- Shows a drilling machine's ratings to the operator, on the front of the arm's round collar.
- The collar is 300 mm in diameter. Heights count from its lower end, angles from the plate's middle line.
- Four M3 threads wait in the collar: at 35.5° to either side, at heights of 317 and 428 mm.
- Free surface: heights 308 to 468 mm, and 42° to either side. A second label ends just below.
- It meets coolant splashes, oil and wiping, and carries no load.
- Yearly need: 300.

The plate has to lie close on a curved face, so I cut it flat from 1 mm aluminium and roll it to the collar's 150 mm radius. Aluminium this thin rolls easily and does not rust where the paint is scratched.

It wraps 76°, which is 199 mm along the collar, and is 123 mm high, from 311 to 434 mm. That puts the middle of each screw hole about 6 mm from the nearest edges, and leaves 3 mm to the label below. The holes are 3.4 mm for M3 screws, so a small error in the rolled radius does not keep the last screw out. The face is painted blue. Left blank, it would tell the operator nothing, so four lines in its upper half give the ratings: the 40 mm drill, the 1000 mm reach, 380 V three-phase, and 50 Hz with 8 A. Their capitals are 4 mm high, engraved 0.2 mm deep through the paint while the plate is still flat, so that oil and wiping do not take them off. The lower half stays free for the maker's name and the serial number, which the brief does not give.

CAD program (CadQuery, mm):

```python
"""Data plate. z is the collar's axis, from its lower end up; the plate's middle line stands at -95 degrees from +x."""

import cadquery as cq

CLEAR = {3: 3.4, 4: 4.5, 5: 5.5, 6: 6.6, 8: 9, 10: 11, 12: 13.5, 16: 17.5, 20: 22, 24: 25}
LABEL = 1
COLLAR_D = 300
PLATE_ANGLE = -95
DATA_PLATE = (76, 311, 123)
SCREW_D, SCREW_LENGTH = 3, 6
SCREW_ANGLES = (-35.5, 35.5)
SCREW_HEIGHTS = (317, 428)
RATINGS = ("DRILL 40 mm", "REACH 1000 mm", "380 V 3-PHASE", "50 Hz 8 A")
TEXT_SIZE, TEXT_DEPTH = 5.6, 0.2  # this font size gives capitals 4 mm high
TEXT_TOP, TEXT_STEP = 410, 10  # height of the first line, and the step from line to line


def drilled(part):
    """Clearance holes for the screws."""
    holes = (
        cq.Workplane("YZ", origin=(COLLAR_D / 2 + LABEL + 1 - SCREW_LENGTH, 0, 0))
        .pushPoints([(0, z) for z in SCREW_HEIGHTS])
        .circle(CLEAR[SCREW_D] / 2)
        .extrude(SCREW_LENGTH)
    )
    for a in SCREW_ANGLES:
        part = part.cut(holes.rotate((0, 0, 0), (0, 0, 1), PLATE_ANGLE + a))
    return part


def engraved(part):
    """The ratings, cut equally deep all along the curve."""
    _, low, height = DATA_PLATE
    core = cq.Workplane("XY", origin=(0, 0, low)).circle(COLLAR_D / 2 + LABEL - TEXT_DEPTH).extrude(height)
    for k, line in enumerate(RATINGS):
        letters = (
            cq.Workplane("YZ", origin=(COLLAR_D / 2 - 10, 0, TEXT_TOP - k * TEXT_STEP))
            .text(line, TEXT_SIZE, LABEL + 11)
            .rotate((0, 0, 0), (0, 0, 1), PLATE_ANGLE)
        )
        part = part.cut(letters.cut(core))
    return part


def collar_plate(wrap, low, height):
    return (
        cq.Workplane("XZ")
        .moveTo(COLLAR_D / 2, low)
        .rect(LABEL, height, centered=False)
        .revolve(wrap, (0, 0, 0), (0, 1, 0))
        .rotate((0, 0, 0), (0, 0, 1), PLATE_ANGLE - wrap / 2)
    )


result = engraved(drilled(collar_plate(*DATA_PLATE)))
```
